The line conductor is connected to a fuse cutout through this terminal, which passes 100 A on to the upper contact leaf.

The leaf lies flat on a sheet hood and is 28 mm wide. An M10 carriage bolt with a 10 mm square neck comes down through terminal, leaf and hood, and must not turn while its nut is tightened from below. From the bolt's axis, at the leaf's top face:
- The leaf reaches 17 mm back and 22 forward.
- Its slot in the hood, 29 mm wide, lies 20 to 34 mm forward and should be sheltered from rain.
- The conductor's clamp, or an M10 lug, seats on an upright face 31 mm back. Its M10 bolt is level, 55.8 mm up.
- The clamp has a 4 mm locating toe, 14 mm below that bolt.

The conductor may pull 100 N backward. We build 20,000 cutouts a year, with one each.

A flat joint on the leaf and an upright one for the clamp call for an angle, and a strip bent once gives it. It is stamped from 4 mm copper, 36 mm wide, with an inside radius equal to the thickness.

Current is easy: at the square hole 25 × 4 = 100 mm² remain, so 100 A makes 1 A/mm². The conductor's pull bends the upright leg at its foot by 100 × 54 / (36 × 4² / 6) = 56 MPa.

The level leg runs 45 mm forward of the bolt. It thus presses on the leaf's whole clamped length and roofs the hood's slot, with 3.5 mm to spare each side.

An 11 mm square hole holds the carriage bolt's neck. In the upright leg, an 11 mm round hole takes the clamp bolt, and a 5 mm one the toe. Tin plating keeps the bolted joints conducting in the wet.

The model, in OpenSCAD:

```openscad
// Upper pad, as it stands in the cutout: x points forward and z up. The origin is
// the insulator's middle, 79 mm behind the carriage bolt's axis and 265.2 mm below
// the leaf's top face.

$fn = 96;

INSERT_Z = 256;
FLAT_T = 12;
UPPER_BOLT_X = 79;
BOLT_HOLE = 11;
BOLT_SQUARE = 11;
CORNER_R = 3;
HOOD_T = 2;
HOOD_TOP = INSERT_Z + FLAT_T / 2 + HOOD_T;
LEAF_T = 1.2;
PAD_W = 36;
UPPER_PAD_T = 4;
PAD_FRONT = 52;
PAD_END = 15;
UPPER_CLAMP_Z = 321;
TOE_HOLE = 5;
TOE_AT = 14;
UPPER_PAD_X = PAD_FRONT - UPPER_PAD_T / 2;
UPPER_PAD_Z = HOOD_TOP + LEAF_T + UPPER_PAD_T / 2;
UPPER_PAD_LINE = [
    [UPPER_PAD_X, UPPER_CLAMP_Z + PAD_END],
    [UPPER_PAD_X, UPPER_PAD_Z],
    [124, UPPER_PAD_Z]
];
eps = 0.01;

function arc(centre, r, from, to, steps = 24) =
    [for (i = [0:steps]) let (a = from + (to - from) * i / steps)
        centre + r * [cos(a), sin(a)]];

// Waste outside a round corner, with the arc's centre at the origin.
module corner_waste(r, thickness) {
    linear_extrude(thickness + 2 * eps, center = true)
        difference() {
            square(r + eps);
            circle(r);
        }
}

// Sheet bent along a middle line, with that inside radius and round corners.
// The line runs down, then along +x.
module strip(line, thickness, radius, width) {
    top = line[0];
    end = line[2];
    half = thickness / 2;
    centre = line[1] + (radius + half) * [1, 1];

    difference() {
        rotate([90, 0, 0])
            linear_extrude(width, center = true)
                polygon(concat(
                    [[top[0] - half, top[1]]],
                    arc(centre, radius + thickness, 180, 270),
                    [[end[0], end[1] - half], [end[0], end[1] + half]],
                    arc(centre, radius, 270, 180),
                    [[top[0] + half, top[1]]]
                ));

        for (side = [0, 1])
            mirror([0, side, 0]) {
                translate([top[0], width / 2 - CORNER_R, top[1] - CORNER_R])
                    rotate([0, -90, 0])
                        corner_waste(CORNER_R, thickness);
                translate([end[0] - CORNER_R, width / 2 - CORNER_R, end[1]])
                    corner_waste(CORNER_R, thickness);
            }
    }
}

// Hole through the upright leg at height z.
module seat_hole(d, z) {
    translate([UPPER_PAD_X, 0, z])
        rotate([0, 90, 0])
            cylinder(d = d, h = UPPER_PAD_T + 2 * eps, center = true);
}

difference() {
    strip(UPPER_PAD_LINE, UPPER_PAD_T, UPPER_PAD_T, PAD_W);
    translate([UPPER_BOLT_X, 0, UPPER_PAD_Z])
        cube([BOLT_SQUARE, BOLT_SQUARE, UPPER_PAD_T + 2 * eps], center = true);
    seat_hole(BOLT_HOLE, UPPER_CLAMP_Z);
    seat_hole(TOE_HOLE, UPPER_CLAMP_Z - TOE_AT);
}
```
